This is the side wall of an air spring's pressure chamber under a floating table. Heights are from the top of its base plate.

- It stands on the base plate and carries a flange whose underside is at 131 mm.
- Two stop lugs, 32 mm wide, are fixed to it on opposite sides from 86 to 96 mm. Their roots are cut to a radius of 55 mm.
- With the table locked down and 0.7 MPa inside, each lug is pulled up with 2.0 kN, 51 mm out from the wall.
- An air socket with a 15.8 mm spigot enters at 69 mm, a quarter turn from the lugs.
- Inside, a cup of 94 mm diameter rocks up to 1.3 mm to each side.
- All joints are airtight. Yearly need: 400.

Pressure hardly loads this wall: 0.7 MPa × 50 mm / 5 mm is a hoop stress of 7 MPa. The lugs set it. Each brings a bending moment of about 100 N m into a patch 32 mm wide and 10 mm high. I estimate a local peak near 270 MPa, still to be tested. That is beyond S235, so the tube is S355 with a 5 mm wall.

The outside is 110 mm, to fit the lugs' roots. The bore of 100 mm leaves 3 mm around the cup, and 1.7 mm when it rocks.

A length of tube sawn to 131 mm needs only one more feature, a 16 mm cross hole for the socket's spigot at 69 mm. Flange, lugs and socket are welded on, so no thread has to be cut in a 5 mm wall.

CAD program (FreeCAD, mm):

```python
"""Barrel."""

import FreeCAD as App
import Part
from FreeCAD import Vector

CAP_T, CAP_Z = 10, 372
BASE_T = 10
BASE_Z = CAP_Z + CAP_T
DECK_Z = BASE_Z + BASE_T
BARREL_D = 110
BARREL_WALL = 5  # bears the stop lugs with the top locked down at the highest supply
BARREL_BORE = BARREL_D - 2 * BARREL_WALL
FLANGE_Z = 523
PORT_Z = 461
SOCKET_SPIGOT = 16

height = FLANGE_Z - DECK_Z
barrel = Part.makeCylinder(BARREL_D / 2, height)
barrel = barrel.cut(Part.makeCylinder(BARREL_BORE / 2, height))
port = Part.makeCylinder(
    SOCKET_SPIGOT / 2, BARREL_D, Vector(0, 0, PORT_Z - DECK_Z), Vector(1, 0, 0)
)
barrel = barrel.cut(port)

result = barrel
Part.show(result)
```
